Slow rebound oil leaves a damper's hollow rod through this part, which offers a seat to an adjusting needle and must shut when the flow reverses. Taking the rod's lower end as datum, the rod has an M8 x 1 thread 12 mm deep with a 7 mm bore beyond, and the needle's 40° cone comes down to close a 3 mm opening 9 mm above the datum, a height that must be trimmed at assembly with 8 x 14 mm shim washers about 1 mm thick. A 4 mm ball, a check spring 4 mm outside, 8 mm long when free and 6.6 mm when fitted, and an M6 x 6 screw are available for the one-way valve; 35 mm is free below the rod, across 22 mm, in oil at up to 120 bar, and the yearly need is 1,500.

One turned brass piece holds both valves in line. A 3 mm bore runs through its M8 x 1 stem: the needle closes the upper edge, and the ball closes the lower one.

The head is 14 mm across and 17 mm long, with two flats 12 mm apart for a spanner. It clamps the shim against the rod's end. With a 1 mm shim, the 10 mm stem brings the needle's seat to 9 mm.

Below the bore a 5 mm chamber gives the 4 mm ball a ring of 7.1 mm² to flow through, the same as the bore, so the open ball does not choke the needle. The chamber's end is left as a drill point, which guides the ball to its seat. Two 3 mm holes through the flats let the oil out. The M6 screw closes the bottom and carries the spring.

CAD program (OpenSCAD, mm):

```openscad
// Rebound jet. The needle seats on top of its bore, the check ball underneath.
//
// Heights run up from the head's underside, 18 mm below the rod's lower end with a 1 mm shim.

$fn = 96;
eps = 0.01;

EDGE = 0.3;  // turned edges are broken by this
JET_M = 8;
JET_D = 14;
JET_FLATS = 12;
JET_HEAD = 17;
JET_L = 27;
JET_BORE = 3;
JET_ROOM = 5;
JET_SEAT = 15;
JET_OUTLET_Z = 11;
PLUG_M = 6;
PLUG_L = 6;
JET_CONE = (JET_ROOM - JET_BORE) / 2 / tan(59);

// Half section: [radius, height]
half = [
    [PLUG_M / 2, EDGE],
    [PLUG_M / 2 + EDGE, 0],
    [JET_D / 2 - EDGE, 0],
    [JET_D / 2, EDGE],
    [JET_D / 2, JET_HEAD - EDGE],
    [JET_D / 2 - EDGE, JET_HEAD],
    // thread undercut
    [JET_M / 2 - 0.7, JET_HEAD],
    [JET_M / 2 - 0.7, JET_HEAD + 2],
    [JET_M / 2, JET_HEAD + 2],
    [JET_M / 2, JET_L - 0.7],
    [JET_M / 2 - 0.7, JET_L],
    // bore, seat and ball room
    [JET_BORE / 2, JET_L],
    [JET_BORE / 2, JET_SEAT],
    [JET_ROOM / 2, JET_SEAT - JET_CONE],
    [JET_ROOM / 2, PLUG_L + 1.5],
    [PLUG_M / 2, PLUG_L + 1.5],
];

module jet() {
    difference() {
        intersection() {
            rotate_extrude() polygon(half);

            // Flats across the head
            translate([-(JET_D + 1) / 2, -JET_FLATS / 2, -eps])
                cube([JET_D + 1, JET_FLATS, JET_L + 2 * eps]);
        }

        // Outlets, straight through both flats
        translate([0, 0, JET_OUTLET_Z])
            rotate([90, 0, 0])
                cylinder(d = JET_BORE, h = 2 * JET_D, center = true);
    }
}

jet();
```
